Inside a small robot's head, one frame holds everything and nods on a servo. All positions count from the middle of the nodding axis, in mm.

- Servo: 32 wide, 25 deep, reaching 35 up. Both flanks have M2 threads 21 and 31 up, 10 ahead and behind. Peak torque 2.9 N m.
- Neck fork: uprights start 19.5 to each side and end in a 22 mm round on the axis. The head nods 25° each way.
- Display, 121 x 77, 111 g: back 49.5 ahead, centre 27 up, M2.5 threads at 112 x 68, leads leaving behind at 16 to 20 and 55 up.
- Stereo camera: back 42 ahead, centre 82 up, M2.5 threads 13 to each side. A 12 x 6.5 USB plug enters behind.
- Head shells: 2.9 mm tapping screws enter from the sides at 91 out, 12 ahead, 43 up, and from below at 47 out, 36 ahead, 12 down.
- Head 0.8 kg; 100 a year.

Screws arrive from behind, the sides and below, so a milled or folded frame would need several pieces. Sintered PA12 makes it one, and at 100 a year no mould has to be paid for.

A 3 mm wall stands 42 ahead. The camera sits straight on it, and four 7.5 mm posts carry the display further forward. Windows of 76 x 34 and 76 x 18 let the display's leads through, and one of 15 x 9 passes the USB plug.

Two 3 mm cheeks grip the servo from 17 up, which keeps them above the fork's 11 mm radius. Eight screws share 2.9 N m at about 11 mm from the middle of their pattern, some 32 N each. A 3 mm deck joins cheeks and wall. A 12 x 10 beam runs across to both ears and takes the shells' side screws in holes 12 deep. Below, two blocks on gussets take the chin screws.

The part in build123d (millimetres):

```python
"""Head carrier. Hangs on the pitch servo and holds display and camera; its beam holds both shells at the ears"""

import math
from build123d import *

CLEAR = {2: 2.4, 2.2: 2.6, 2.5: 2.9, 2.9: 3.4, 3: 3.4, 4: 4.5, 5: 5.5}  # ISO 273 medium
PILOT_HOLE = {2.2: 1.7, 2.9: 2.3}  # thread-forming screws in PA12
SINK = 2.24  # ISO 10642 head, times the thread
DRILL_POINT = 140
SERVO = (45, 25, 32)
SERVO_HOLES = ((21, 31), 10)
POD_Z = 82
DISPLAY_Z = 27
DISPLAY_HOLES = (112, 68)
DISPLAY_POST = 7.5
CARRIER_FRONT = -42
CARRIER_DECK, CARRIER_FOOT, CHIN_SCREWS = 38, -12, (47, -36)
BEAM = (12, 10)
BEAM_END = 91
EAR_SCREW = (-12, 43)


def facing(origin, out, up=None):
    """A place whose z points along out, and whose y along up."""
    up = Vector(up or ((0, 0, 1) if abs(out[2]) < 0.9 else (0, 1, 0)))
    return Plane(origin, x_dir=up.cross(Vector(out)), z_dir=out).location


def corners(x, y):
    return [(a * x, b * y) for a in (-1, 1) for b in (-1, 1)]


def turned(profile):
    """A solid of revolution about z from (radius, z) corners."""
    with BuildPart() as part:
        with BuildSketch(Plane.XZ):
            Polygon(*profile, align=None)
        revolve(axis=Axis.Z)
    return part.part


def block(x0, x1, y0, y1, z0, z1):
    return Solid.make_box(abs(x1 - x0), abs(y1 - y0), abs(z1 - z0), Plane((min(x0, x1), min(y0, y1), min(z0, z1))))


def prism(face, plane, start, end):
    """A flat outline laid on a plane and drawn out between two distances along its normal."""
    return Solid.extrude((plane.offset(start) * face).face(), plane.z_dir * (end - start))


def outline(points, radius):
    """A polygon with round corners; a third number gives a corner its own radius."""
    with BuildSketch() as sketch:
        Polygon(*[p[:2] for p in points], align=None)
        for p in points:
            if r := p[2] if len(p) > 2 else radius:
                fillet(sketch.vertices().sort_by_distance((*p[:2], 0))[0], r)
    return sketch.sketch.face()


def rounded(width, height, radius, x=0, y=0):
    return outline([(x + a * width / 2, y + b * height / 2) for a, b in ((-1, -1), (1, -1), (1, 1), (-1, 1))], radius)


def disc(d, x=0, y=0):
    return Face(Wire.make_circle(d / 2, Plane((x, y, 0))))


def plain(d, depth, sink=0, blind=False):
    """A drilled hole from z = 0 down, with a countersink or lead-in of that diameter."""
    r, mouth = d / 2, max(sink, d) / 2
    point = r / math.tan(math.radians(DRILL_POINT / 2)) * blind
    return turned([(0, 0), (mouth, 0), *([(r, r - mouth)] if mouth > r else []), (r, -depth), (0, -depth - point)])


def clearance(d, depth, sunk=False):
    return plain(CLEAR[d], depth, round(SINK * d + 0.1, 1) * sunk)


def cut(tool, *places):
    add([place * tool for place in places or [Pos()]], mode=Mode.SUBTRACT)


FRONT = Plane.XZ  # outlines seen from the front; their normal points forward
ALONG_Y = Plane(origin=(0, 0, 0), x_dir=(-1, 0, 0), z_dir=(0, 1, 0))
SIDE = Plane.YZ
SERVO_SCREWS = [(x, way * SERVO_HOLES[1]) for x in SERVO_HOLES[0] for way in (-1, 1)]
CHIN_SPOTS = [(way * CHIN_SCREWS[0], CHIN_SCREWS[1]) for way in (-1, 1)]
CARRIER_BACK = 16
CARRIER_WALL = 3
DISPLAY_SPOTS = [(x, DISPLAY_Z + z) for x, z in corners(DISPLAY_HOLES[0] / 2, DISPLAY_HOLES[1] / 2)]
CAMERA_HOLES = (-13, 13)
USB_WINDOW = (15, 9)
DISPLAY_BACK = CARRIER_FRONT - DISPLAY_POST


def servo_screw_places(x):
    return [facing((way * x, y, z), (way, 0, 0)) for way in (-1, 1) for z, y in SERVO_SCREWS]


t, x, cheek, deck = CARRIER_WALL, CHIN_SCREWS[0], SERVO[2] / 2, CARRIER_DECK + CARRIER_WALL
y, z = EAR_SCREW
with BuildPart() as carrier:
    add(prism(outline([(-x - 5, CARRIER_FRONT, 0), (x + 5, CARRIER_FRONT, 0), (x + 5, 0), (26, CARRIER_BACK), (-26, CARRIER_BACK), (-x - 5, 0)], 5), Plane.XY, CARRIER_DECK, deck))
    add(prism(rounded(*BEAM, 1, y, z), SIDE, -BEAM_END, BEAM_END))
    face = outline([(-60, DISPLAY_Z - 38), (60, DISPLAY_Z - 38), (60, DISPLAY_Z + 38), (18, POD_Z + 8), (-18, POD_Z + 8), (-60, DISPLAY_Z + 38)], 4)
    add(prism(face, ALONG_Y, CARRIER_FRONT, CARRIER_FRONT + t))
    add([prism(disc(7, a, b), FRONT, -CARRIER_FRONT, -DISPLAY_BACK) for a, b in DISPLAY_SPOTS])
    cut(prism(rounded(76, 34, 6, 0, 16), ALONG_Y, CARRIER_FRONT, CARRIER_FRONT + t))
    cut(prism(rounded(76, 18, 6, 0, 55), ALONG_Y, CARRIER_FRONT, CARRIER_FRONT + t))
    gusset = outline([(CARRIER_FRONT, CARRIER_FOOT), (CHIN_SCREWS[1] + 6, CARRIER_FOOT), (-14, CARRIER_DECK), (CARRIER_FRONT, CARRIER_DECK)], 0)
    for way in (-1, 1):
        add(block(way * cheek, way * (cheek + t), -SERVO[1] / 2 - 1, SERVO[1] / 2 + 1, SERVO_HOLES[0][0] - 4, CARRIER_DECK))
        add(prism(gusset, SIDE, way * (x - 5), way * (x - 5 + t)))
        cut(plain(PILOT_HOLE[2.9], 12), facing((way * BEAM_END, y, z), (way, 0, 0)))
    for a, b in CHIN_SPOTS:
        add(block(a - 5, a + 5, CARRIER_FRONT, b + 6, CARRIER_FOOT, CARRIER_FOOT + 8))
        cut(plain(PILOT_HOLE[2.9], 8), Pos(a, b, CARRIER_FOOT + 8))
    cut(clearance(2, t), *servo_screw_places(cheek + t))
    cut(prism(rounded(*USB_WINDOW, 2, 0, POD_Z), ALONG_Y, CARRIER_FRONT, CARRIER_FRONT + t))
    cut(clearance(2.5, t + DISPLAY_POST), *[facing((a, CARRIER_FRONT + t, b), (0, 1, 0)) for a, b in (*DISPLAY_SPOTS, *[(a, POD_Z) for a in CAMERA_HOLES])])

result = carrier.part
```
